- Upright that holds a small wheel under a drone's wing on a catapult.
- Datum: the shoulder of the foot that it stands on, at the post's axis.
- The foot has a tenon 7.8 mm square and 28 mm long, with an M3 cross thread 5 mm up.
- The wheel's axis is 283 mm up, on an M4 bolt that passes through the post.
- A plug with a 7.8 mm square tenon, 11 mm long, closes the top; its cap is 2 mm thick.
- The wing's underside is 306 mm up and must touch only the wheel.
- The wheel presses down with up to 240 N, centred 13 mm to one side of the axis.
- It should be light, since it accelerates with the carriage.
- Two per launcher: 400 a year, outdoors.

Both tenons are 7.8 mm square, which suits stock 10 mm square tube with a 1 mm wall and an 8 mm bore. It is sawn to 288 mm and drilled in a jig, with no other work.

At that length the capped top stands 290 mm up, 16 mm below the wing. The tube could buckle as a free-standing column, at π² × 69,000 × 492/(4 × 288²) = 1.0 kN, four times the load. The wheel's offset bends it with 3.2 N·m: 32 MPa, plus 7 MPa of direct pressure. 6061-T6 carries that easily.

A 3.4 mm hole goes through both walls 5 mm up, for the screw into the foot, and a 4.5 mm hole 5 mm below the top for the wheel's bolt. Both holes lie where a tenon fills the tube, so tightening does not crush it.

CAD program (CadQuery, mm):

```python
"""Wing post."""

import cadquery as cq

CLEAR = {3: 3.4, 4: 4.5, 5: 5.5, 6: 6.6, 10: 10.5}
PLATE_TOP = 26
DECK_T = 6
DECK_TOP = PLATE_TOP + DECK_T
OUTRIGGER_T = 10
WING_POST = 10
WING_POST_WALL = 1
POST_FOOT_T = 13
POST_SCREW_UP = 5
POST_CAP_T = 2
WHEEL_Z = 338
POST_OVER = 7
OUTRIGGER_TOP = DECK_TOP + OUTRIGGER_T


def square_tube(side, wall, z0, z1):
    return (
        cq.Workplane("XY", origin=(0, 0, z0))
        .rect(side, side)
        .rect(side - 2 * wall, side - 2 * wall)
        .extrude(z1 - z0)
    )


WHEEL_DOWN = POST_OVER - POST_CAP_T
WING_POST_L = WHEEL_Z + WHEEL_DOWN - OUTRIGGER_TOP - POST_FOOT_T

post = square_tube(WING_POST, WING_POST_WALL, 0, WING_POST_L)
for d, z in ((CLEAR[3], POST_SCREW_UP), (CLEAR[4], WING_POST_L - WHEEL_DOWN)):
    post = post.cut(
        cq.Workplane("YZ", origin=(0, 0, z)).circle(d / 2).extrude(WING_POST, both=True)
    )

result = post
```
